This is the outer skin of a countertop oven: top, both sides and the lower corners. Datum: worktop under the middle of the front face; x right, y back, z up.
- Body outline 460 × 255 mm, corners 24 mm, from z = 20 to 275.
- The front edge hides inside a bezel 461 × 256 mm inside that reaches back to y = 16. Bezel screws come from below at x = ±197, y = 11.
- Two bezel tabs, 20 wide at x = ±130, lie in the skin's top plane back to y = 14.
- The base's underside is at z = 20.6. Foot screws (M3) enter it at x = ±200, y = 36 and 230. Its air slots and screw heads reach x = ±183 and stay free.
- The rear panel lies against y = 270, with M3 screws at x = 0 and ±150, z = 269, and at x = ±224, z = 70 and 225.
- Warm air must leave through both sides. The outside is wiped and seen.
- 200,000 a year.

One sheet of 0.6 mm stainless 430 forms top, sides and lower corners, so no seam shows. It ends at x = ±188 underneath, clear of the base's slots and screw heads.

At this volume a progressive die pierces, louvres and flanges it flat, and the four 24 mm corners are formed afterwards. Each side has 32 louvres, 18 × 9 mm, pressed 3 mm inwards so that the outside stays flush for wiping.

The front edge starts at y = 6, which puts 10 mm of it under the bezel. The bezel has 0.5 mm of play all round. Two dimples 0.5 mm high take this up at its lower screws, so that tightening them doesn't bend the bezel. Two notches, 23 mm wide, let the bezel's tabs lie in the top plane.

At the back, 11 mm flanges turn inwards with seven plunged M3 collars, so the rear panel needs no loose nuts.

The model, in CadQuery:

```python
"""Wrap."""

import math

import cadquery as cq

WIDTH, HEIGHT, DEPTH, CORNER = 460, 255, 270, 24
FOOT_H = 20
TOP, CENTRE_Z = FOOT_H + HEIGHT, FOOT_H + HEIGHT / 2
SKIN = 0.6
BEZEL_D = 16
BEZEL_FIT = 0.5
WRAP_Y, WRAP_UNDER, RIM = 6, 188, 11
LOUVRE_L, LOUVRE_W, LOUVRE_H = 18, 9, 3
LOUVRES = [(57 + 27 * i, 228 - 19 * k) for i in range(8) for k in range(4)]  # y, z
FEET = [(x, y) for x in (-200, 200) for y in (36, 230)]
TAP = 3
COLLAR = 0.8
CLEAR = 3.8
BEZEL_TABS = (-130, 130)
BEZEL_TAB_W = 20
BEZEL_SCREWS, BEZEL_SEAT = [(x, 11) for x in (-197, 197)], 6  # each through a dimple of the wrap, which takes up the bezel's play
WRAP_SCREWS = [(x, TOP - 6) for x in (-150, 0, 150)] + [(s * (WIDTH / 2 - 6), z) for s in (-1, 1) for z in (70, 225)]  # x, z
X, Y, Z = cq.Vector(1, 0, 0), cq.Vector(0, 1, 0), cq.Vector(0, 0, 1)


def flange(middle, out, up, width, height, t, corner=2):
    """A square flange on a sheet's edge, inside radius t; middle lies on the edge, in the face that looks up."""
    c = math.sqrt(0.5)
    p = (
        cq.Workplane("XY")
        .moveTo(0, -t)
        .threePointArc((2 * t * c, t - 2 * t * c), (2 * t, t))
        .lineTo(2 * t, height)
        .lineTo(t, height)
        .lineTo(t, t)
        .threePointArc((t * c, t - t * c), (0, 0))
        .close()
        .extrude(width / 2, both=True)
        .edges("|X")
        .edges(">Y")
        .fillet(corner)
    )
    place = cq.Plane(origin=middle, xDir=out, normal=out.cross(up)).location
    return cq.Workplane(obj=p.val().moved(place))


def louvre():
    """The room under a hood whose cut edge lies at y = -w/2."""
    return (  # flat-sided hood
        cq.Workplane("XY")
        .wedge(LOUVRE_L, LOUVRE_H, LOUVRE_W, LOUVRE_H, LOUVRE_W, LOUVRE_L - LOUVRE_H, LOUVRE_W, centered=(True, False, True))
        .rotate((0, 0, 0), (1, 0, 0), 90)
        .val()
    )


def louvres(s, inset):
    """The louvres of one side, from a plane inset from the outer face."""
    hood = louvre()
    side = cq.Plane(origin=(s * (WIDTH / 2 - inset), 0, 0), xDir=(0, s, 0), normal=(-s, 0, 0))
    return (
        cq.Workplane(side)
        .pushPoints([(s * y, -z) for y, z in LOUVRES])
        .eachpoint(lambda loc: hood.moved(loc), True)
    )


def dimples(inset):
    """The dimples for the bezel's screws."""
    cone = cq.Solid.makeCone(BEZEL_SEAT / 2 + BEZEL_FIT, BEZEL_SEAT / 2, BEZEL_FIT, cq.Vector(0, 0, 0), cq.Vector(0, 0, -1))
    return (
        cq.Workplane("XY", origin=(0, 0, FOOT_H + SKIN - inset))
        .pushPoints(BEZEL_SCREWS)
        .eachpoint(lambda loc: cone.moved(loc), True)
    )


edge = DEPTH - 2 * SKIN
section = cq.Workplane("XZ", origin=(0, WRAP_Y, CENTRE_Z))
inside = (
    section.rect(WIDTH - 2 * SKIN, HEIGHT - 2 * SKIN)
    .extrude(WRAP_Y - edge)
    .edges("|Y")
    .fillet(CORNER - SKIN)
)
wrap = (
    cq.Workplane("XZ", origin=(0, WRAP_Y, CENTRE_Z))
    .rect(WIDTH, HEIGHT)
    .extrude(WRAP_Y - edge)
    .edges("|Y")
    .fillet(CORNER)
    .cut(inside)
    .cut(cq.Workplane("XY").box(2 * WRAP_UNDER, 3 * DEPTH, CENTRE_Z, centered=(True, True, False)))
)

wrap = wrap.union(flange(cq.Vector(0, edge, TOP - SKIN), Y, Z * -1, WIDTH - 3 * CORNER, RIM - SKIN, SKIN))
for s in (-1, 1):
    wrap = wrap.union(
        flange(cq.Vector(s * (WIDTH / 2 - SKIN), edge, CENTRE_Z), Y, X * -s, HEIGHT - 3 * CORNER, RIM - SKIN, SKIN)
    )

# notches for the bezel's tabs
wrap = wrap.cut(
    cq.Workplane("XY", origin=(0, 0, TOP))
    .pushPoints([(x, (BEZEL_D - 1) / 2) for x in BEZEL_TABS])
    .rect(BEZEL_TAB_W + 3, BEZEL_D - 1)
    .extrude(-SKIN)
    .edges("|Z")
    .fillet(1)
)

# Tapped holes in drawn collars.
rim = cq.Workplane("XZ", origin=(0, DEPTH - SKIN, 0)).pushPoints(WRAP_SCREWS)
wrap = wrap.union(rim.circle((TAP + SKIN) / 2).extrude(COLLAR))
wrap = wrap.cut(rim.circle(TAP / 2).extrude(COLLAR + SKIN, both=True))

wrap = wrap.union(louvres(-1, SKIN)).union(louvres(1, SKIN)).union(dimples(SKIN))
wrap = wrap.cut(louvres(-1, 0)).cut(louvres(1, 0)).cut(dimples(0))

# Round holes through the sheet
wrap = wrap.cut(
    cq.Workplane("XY", origin=(0, 0, FOOT_H))
    .pushPoints(FEET + BEZEL_SCREWS)
    .circle(CLEAR / 2)
    .extrude(2, both=True)
)

result = wrap
```
